At the end of a robot arm, one plate has to hold a camera and a water nozzle on a standard tool flange. Datum: the centre of the flange's face, z up into the arm, x to the rear.

The flange is ISO 9409-1-50-4-M6: a 63 mm face, a 31.5 recess 5 deep, four M6 threads on 50 at 45°, and a 6 mm pin at x 25 that stands 6 proud. The camera, with a sheet hood on top, hangs flat against the plate's underside on four M4 screws put in from above, at x 35 and 53, y ±24. The nozzle's holder lies with a flat against the plate's edge at y 45. Its two M4 screws come in sideways at x -43.5 and -33.5, 6 below the flange's face. The nozzle points forward, 58 from the middle.

Its jet pushes back with 15 N, and everything hung here weighs about 2 kg. It will get wet. Fifty a year.

The loads are small: 15 N at 58 mm is under 1 N m. The screws set the thickness. An M6 head must be sunk 7 mm from below so that the hood lies flat, and I want 5 mm of metal under it, so the plate is 12 mm thick. That also puts the holder's M4 threads in the middle of the edge, with 4 mm of metal on each side.

It is milled from 6061 from both sides, 109 x 87 mm, and painted. A round boss of 31.46 mm, 3 mm high, centres it in the flange's recess. The pin only has to stop it turning, so its hole is 6.1 mm and does not fight the boss. Boss, pin hole, threads and the 63 mm circle that meets the flange are masked before painting: a coat of 0.05 mm would bring the boss to 31.56 mm and the hole to 6.0, and the plate would not go on.

The camera's screws are sunk 5.5 mm from above, and lie outside the flange's face, where a key reaches them. The two rear corners are rounded to 14 mm. The front ones stay nearly square, because the holder's first screw is 5.5 mm from that edge.

The model, in build123d:

```python
"""Tool plate."""

import math
from types import SimpleNamespace as Sizes
from build123d import *

PITCH = {2.5: 0.45, 3: 0.5, 4: 0.7, 5: 0.8, 6: 1, 8: 1.25}
TAP_DRILL = {2.5: 2.05, 3: 2.5, 4: 3.3, 5: 4.2, 6: 5, 8: 6.8}
CLEAR = {2.5: 2.9, 3: 3.4, 4: 4.5, 5: 5.5, 6: 6.6, 8: 9}
HEAD = {2.5: 4.5, 3: 5.5, 4: 7, 5: 8.5, 6: 10, 8: 13}  # ISO 4762
FIT = 0.04  # play of a pilot, off the shaft
ISO_PCD = 50
ISO_PILOT = 31.5
PLATE = Sizes(x0=-49, x1=60, y0=-42, y1=45, t=12, r=14, boss=3, sink=7)
TOOL_PIN = Sizes(l=14, hole=8, seat=6.1)  # pressed home in the flange; it slides into a wider seat in the plate, which its pilot centres
CAMERA_SCREWS = [(x, y) for x in (35, 53) for y in (-24, 24)]
HOLDER = Sizes(d=34, x0=-68, l=40, flat=13, z=3.5, bore=12, seat=8, set_at=10, screws=(-43.5, -33.5))
UP, DOWN = (Align.CENTER, Align.CENTER, Align.MIN), (Align.CENTER, Align.CENTER, Align.MAX)


def sin(angle):
    return math.sin(math.radians(angle))


def cos(angle):
    return math.cos(math.radians(angle))


def frame(origin, z, x):
    return Plane(origin, x_dir=x, z_dir=z).location


def circle(d, n, z=0, start=0):
    """Places on a bolt circle."""
    return [Pos(d / 2 * cos(start + 360 * k / n), d / 2 * sin(start + 360 * k / n), z) for k in range(n)]


FLIP = Rot(180, 0, 0)


def under(places):
    return [place * FLIP for place in places]


def drilled(d, depth):
    Cylinder(d / 2, depth, align=DOWN, mode=Mode.SUBTRACT)


def tapped(m, depth):
    drilled(m, depth)
    drilled(TAP_DRILL[m], depth + 2.5 * PITCH[m])


def counterbored(m, depth, sink):
    drilled(CLEAR[m], depth)
    drilled(HEAD[m] + 1, sink)


def plan(z, x0, x1, half, front_r, rear_r):
    """A level outline with one radius at the front corners and another at the rear."""
    with BuildSketch(Plane.XY.offset(z), mode=Mode.PRIVATE) as outline:
        with Locations(((x0 + x1) / 2, 0)):
            Rectangle(x1 - x0, 2 * half)
        fillet(outline.vertices().group_by(Axis.X)[0], front_r)
        fillet(outline.vertices().group_by(Axis.X)[-1], rear_r)
    return outline.sketch


def holder_screws(y):
    return [frame((x, y, -PLATE.t / 2), (0, 1, 0), (1, 0, 0)) for x in HOLDER.screws]


def tool_plate_outline():
    return plan(0, PLATE.x0, PLATE.x1, (PLATE.y1 - PLATE.y0) / 2, 2, PLATE.r).moved(Pos(0, (PLATE.y0 + PLATE.y1) / 2))


with BuildPart() as part:
    extrude(tool_plate_outline(), amount=-PLATE.t)
    Cylinder((ISO_PILOT - FIT) / 2, PLATE.boss, align=UP)
    with Locations(*under(circle(ISO_PCD, 4, -PLATE.t, 45))):
        counterbored(6, PLATE.t, PLATE.sink)
    with Locations((ISO_PCD / 2, 0)):
        drilled(TOOL_PIN.seat, TOOL_PIN.hole)
    with Locations(*CAMERA_SCREWS):
        counterbored(4, PLATE.t, 5.5)
    with Locations(*holder_screws(PLATE.y1)):
        tapped(4, 10.5)

result = part.part
```
